A 36 g video transmitter, 32.5 mm wide, 30.5 long and 14.5 high, has to hang in a drone's nose with its cooling ribs down in open air, at up to 4 g; 300 holders are needed a year. From a point on the floor plate under the unit's middle, screws come up through the plate at 17 mm to each side, 16 mm ahead and 14 mm behind, and the roof plate is 31 mm up. The unit takes M1.6 screws on a 25.5 mm square in its upper face; its leads leave at front and rear, and its card slot and a USB-C socket, 4.5 mm below that face, open to the right, where a plug grip 6.5 mm high must pass under a cap whose underside is 25.15 mm up.

The unit needs air below and access on three sides, so the holder is a table: four legs, a roof, and nothing at the front or rear. At 300 a year it is printed in PA12 powder, where the roof needs no supports.

The roof's underside lies 25.5 mm up. That puts the socket's centre at 21 mm and the plug's top at 24.25 mm, 0.9 mm under the cap. The roof is 1.6 mm thick, with an 18 mm square opening, and the M1.6 heads lie sunk between two side rails that end 0.2 mm below the roof plate.

The room for the unit is 33.1 mm wide, 0.6 mm more than the unit. A 24 mm window in the right wall is open below, for card and plug. The legs have 1.7 mm pilot holes, 8 mm deep, for thread-forming screws.

CAD program (CadQuery, mm):

```python
"""Video holder. A table, open below and at both ends, under whose roof the video unit hangs; its origin lies on the bottom plate, under the unit's middle."""

import cadquery as cq

PLATE = 3
ARM_T = 8
POST_L = 20
Z_BOTTOM = 66
Z_ARM = Z_BOTTOM + PLATE
Z_MIDDLE = Z_ARM + ARM_T
Z_BAY = Z_MIDDLE + PLATE
Z_TOP = Z_BAY + POST_L
TAPPING_PILOT, PILOT_DEPTH = 1.7, 8
VIDEO_SIZE, VIDEO_PITCH, VIDEO_Y, Z_VIDEO = (32.5, 30.5, 14.5), 25.5, -69.5, 94.5  # 25.5 x 25.5 M1.6 pattern; it hangs from this height, ribs down in the open air, and a USB-C plug passes under the damper's cap
HOLDER_X, HOLDER_Y, HOLDER_POST, HOLDER_WALL, Z_HOLDER_SKIRT = 17, (-85.5, -55.5), 4.8, 1.6, 83.5
HOLDER_WINDOW = (24, 10.7)  # on the right and open below, for the video unit's card, link button and USB-C plug (grip 12.35 x 6.5)
ON_Z0 = (True, True, False)


def pair(*points):
    return [(s * p[0], *p[1:]) for p in points for s in (1, -1)]


def four(point):
    return pair((point[0], -point[1]), point)


VIDEO_SCREWS = four((VIDEO_PITCH / 2, VIDEO_PITCH / 2))

front, rear = (y - VIDEO_Y for y in HOLDER_Y)
length, width, room = rear - front + HOLDER_POST, 2 * HOLDER_X + HOLDER_POST, VIDEO_SIZE[0] + 0.6
skirt, roof = Z_HOLDER_SKIRT - Z_ARM, Z_VIDEO - Z_ARM
bay = VIDEO_SIZE[2] + 0.5

table = (
    cq.Workplane("XY", origin=(0, (front + rear) / 2, skirt))
    .box(width, length, Z_TOP - Z_HOLDER_SKIRT - 0.2, centered=ON_Z0)
    .edges("|Z")
    .fillet(1.5)
)
posts = (
    cq.Workplane("XY")
    .pushPoints(pair((HOLDER_X, front - 1.2)))
    .rect(HOLDER_POST, HOLDER_POST + 2.4)
    .pushPoints(pair((HOLDER_X, rear)))
    .rect(HOLDER_POST, HOLDER_POST)
    .extrude(skirt)
    .edges("|Z")
    .fillet(1.5)
)
below_roof = cq.Workplane("XY", origin=(0, 0, roof - bay)).box(room, 2 * length, bay, centered=ON_Z0)
above_roof = cq.Workplane("XY", origin=(0, 0, roof + HOLDER_WALL)).box(
    room, 2 * length, Z_TOP - Z_VIDEO, centered=ON_Z0
)
opening = cq.Workplane("XY").box(18, 18, Z_TOP - Z_ARM, centered=ON_Z0).edges("|Z").fillet(4)
side_window = (
    cq.Workplane("YZ")
    .moveTo((front + rear) / 2, skirt)
    .rect(HOLDER_WINDOW[0], 2 * HOLDER_WINDOW[1])
    .extrude(-width)
    .edges("|X")
    .fillet(2)
)
pilots = (
    cq.Workplane("XY")
    .pushPoints(pair((HOLDER_X, front), (HOLDER_X, rear)))
    .circle(TAPPING_PILOT / 2)
    .extrude(PILOT_DEPTH)
)
screws = cq.Workplane("XY").pushPoints(VIDEO_SCREWS).circle(1).extrude(Z_TOP - Z_ARM)

result = (
    table.union(posts)
    .cut(below_roof)
    .cut(above_roof)
    .cut(opening)
    .cut(side_window)
    .cut(pilots)
    .cut(screws)
)
```
